Two beams join the left and right legs of a straddle carrier at the top, one at each end. They are the only link between its sides, and the hoist ropes hang from them.

- Clear length between the end joint plates' inner faces: 3,480 mm.
- Underside at 8,600 mm above ground; the legs end at 9,200 mm. The legs are 300 mm wide.
- Cornering at 0.2 g with 102 t in all puts up to 50 kN sideways at the foot of each leg.
- At the rear beam, rope falls pull down with 74 kN each, at 931 and 1,329 mm either side of the middle. The inner two turn over sheaves fixed to the beam and also pull it forwards with 74 kN each, against two lengthwise beams welded to it 700 mm either side of the middle.
- Brackets, winch and rails are attached all over it.

Sea air, no shelter. 80 beams a year.

Cornering governs. 50 kN at the ground, 8.9 m below the beam's middle, gives at most 445 kNm at each end. The ropes add only 74 × 0.809 + 74 × 0.411 = 90 kNm, and near mid-span, where the cornering moment has fallen away. Their forward pull bends the beam sideways with 74 × 0.231 = 17 kNm, about 6 MPa.

A 600 × 300 mm hollow section with 16 mm walls fills the height between 8,600 and 9,200 mm and matches the legs' width, so forces pass straight across the joints. With its rounded corners, its section modulus is about 4.16 million mm³: 107 MPa from cornering, 22 MPa from the ropes.

A box welded from four plates could be lighter in places, but would need four long seams. At this number a stock S355 section, sawn square to 3,480 mm, is simpler. The closed shape also resists twisting when loads hang from one face. It has no holes; everything is welded to its outside.

CAD program (build123d, mm):

```python
"""Cross beam, centred on the origin: z runs along its length, x up its 600 mm height and y across its 300 mm width."""

import functools
from build123d import *

T6 = 6.35
T32 = 31.75
FRAME_IN = 1810
LEG_D = 300
LEG_TOP = 9200
HEAD_T = T32
HEAD_SHIM = T6
CROSS_LOW, CROSS_HALF = 8600, FRAME_IN - 2 * HEAD_T - HEAD_SHIM
S355 = "structural steel S355"
WHITE = "#e4e5e8 paint"
CUT = Mode.SUBTRACT
PIECES = {}


def piece(entry, note=""):
    """Enters the piece in the parts list under its function's name."""

    def enter(make):
        make = functools.cache(make)
        make.title = " ".join(w.capitalize() if w[1:2].isdigit() else w for w in make.__name__[5:].capitalize().split("_")) + note
        PIECES[make.title] = entry if "bought" in entry else {"folder": make.__name__[5:], **entry}
        return make

    return enter


def made(finish, material=S355):
    return piece({"material": material, "finish": finish})


def hollow_section(w, h, wall):
    RectangleRounded(w, h, 2 * wall)
    RectangleRounded(w - 2 * wall, h - 2 * wall, wall, mode=CUT)


def box_beam(w, h, wall, length):
    with BuildPart() as beam:
        with BuildSketch():
            hollow_section(w, h, wall)
        extrude(amount=length / 2, both=True)
    return beam.part


@made(WHITE)
def make_cross_beam():
    return box_beam(LEG_TOP - CROSS_LOW, LEG_D, 16, 2 * CROSS_HALF)


result = make_cross_beam()
```
